Around each drive wheel of a cart, the body skin has a raw-edged opening. This piece finishes one half of it, from the wheel's centre plane rearwards on the left; turned half round, it also serves the front right. That makes 400 a year. Sizes are from the wheel's centre plane (x), the cart's centreline (y) and the floor (z).

- Skin: outer face at y 252 from z 14 to 130, then leaning in 3°; inner face at y 248 below, and 3 mm behind the outer face above.
- Opening: radius 88 about centres at z 72 and z 98, with straight sides between.
- A rail in the skin ends at x 90, between z 108 and 130; its end must be covered.
- The wheel is 160 mm across with its axle at z 80, and must come out sideways through the trim. Its outermost face is at y 243.5. It hangs on a sprung arm: with the cart raised, it drops 10 mm and moves 2 mm forwards, onto a rubber stop.
- The other half meets it at x 0, on a separate body end.
- Indoors.

The back of this trim has to follow an upright skin and then one that leans 3°, while the front is a flare and a lip turns inwards. At 400 a year that shape is printed in PA12 powder and dyed black, with no tool to cut.

The lip is 3.5 mm thick. It enters the opening with 0.5 mm play and runs back to y 245.6, past the skin's inner face, so the cut edges are hidden. It still stops 2.1 mm short of the wheel. Its inner radius of 84 mm leaves 4 mm round the tyre at axle height while the wheel is at its running height. With the cart raised, the wheel hangs lower and further forward, and the lower end of the front half is only 1.2 mm from the tyre, or less as the rubber stop gives. So the arm must be jacked up to its running height before the wheel is drawn out.

Outside, a flange, bonded to the skin, reaches x 97, 7 mm over the end of the rail. It thins to about 0.5 mm at its edge on the upright skin and rises to y 256 at the opening. The half starts at x 0.3, which leaves a seam between the two body ends.

CAD program (FreeCAD, mm):

```python
"""Arch trim A. x points to the rear and z up; the cart's left side, where this piece lies, is at negative y."""

import math
import FreeCAD as App
import Part
from FreeCAD import Vector

END_R, HALF_W = 393, 234
SKIRT_Z = 14
SHELL_Z = 130
LID_Z = 235
CHAMFER_Z = 238
TOP_Z = 257
SKIRT_OUT, CHAMFER_OUT, DRAFT = 18, 12, 3
BOND, SEAM = 0.2, 0.3  # twice the glue line behind the flange; gap on each side of a seam
LAP = 10  # the flange is drawn this deep, then cut back to the skin
ARCH_R, ARCH_CUT_R, ARCH_Z = 84, 88, (72, 98)
TRIM_R, TRIM_Z, TRIM_FACE, TRIM_BACK = 97, (76, 112), 256, 245.6


def shell_out(z):
    return CHAMFER_OUT + (CHAMFER_Z - z) * math.tan(math.radians(DRAFT))


def arch(radius, centres, y):
    """The outline of an upright slot, on the plane at y."""
    low, high = centres
    right_low, right_high = Vector(radius, y, low), Vector(radius, y, high)
    left_low, left_high = Vector(-radius, y, low), Vector(-radius, y, high)
    return Part.Wire([
        Part.LineSegment(right_low, right_high).toShape(),
        Part.Arc(right_high, Vector(0, y, high + radius), left_high).toShape(),
        Part.LineSegment(left_high, left_low).toShape(),
        Part.Arc(left_low, Vector(0, y, low - radius), right_low).toShape(),
    ])


def body_side():
    """The chassis behind the trim, grown by the glue line: upright skirt, then drafted shell."""
    step = SHELL_Z + 0.5
    skirt_y = -(HALF_W + SKIRT_OUT + BOND / 2)
    points = [
        Vector(0, 0, 0),
        Vector(0, skirt_y, 0),
        Vector(0, skirt_y, step),
        Vector(0, -(HALF_W + shell_out(step) + BOND / 2), step),
        Vector(0, -(HALF_W + shell_out(LID_Z) + BOND / 2), LID_Z),
        Vector(0, 0, LID_Z),
    ]
    profile = Part.Face(Part.makePolygon(points + points[:1]))
    return profile.extrude(Vector(END_R, 0, 0))


side = HALF_W + SKIRT_OUT
rim = arch(TRIM_R, TRIM_Z, -side - 0.6)
trim = Part.makeLoft([rim, arch(ARCH_R + 3, ARCH_Z, -TRIM_FACE)], True, True)
trim = trim.fuse(Part.Face(rim).extrude(Vector(0, LAP, 0)))
trim = trim.cut(body_side())

tongue = Part.Face(arch(ARCH_CUT_R - 0.5, ARCH_Z, -TRIM_BACK))
trim = trim.fuse(tongue.extrude(Vector(0, -(side + 0.5 - TRIM_BACK), 0)))

opening = Part.Face(arch(ARCH_R, ARCH_Z, 0))
trim = trim.cut(opening.extrude(Vector(0, -END_R, 0)))

trim = trim.common(Part.makeBox(END_R - SEAM, END_R, TOP_Z - SKIRT_Z, Vector(SEAM, -END_R, SKIRT_Z)))

result = trim.removeSplitter()
Part.show(result)
```
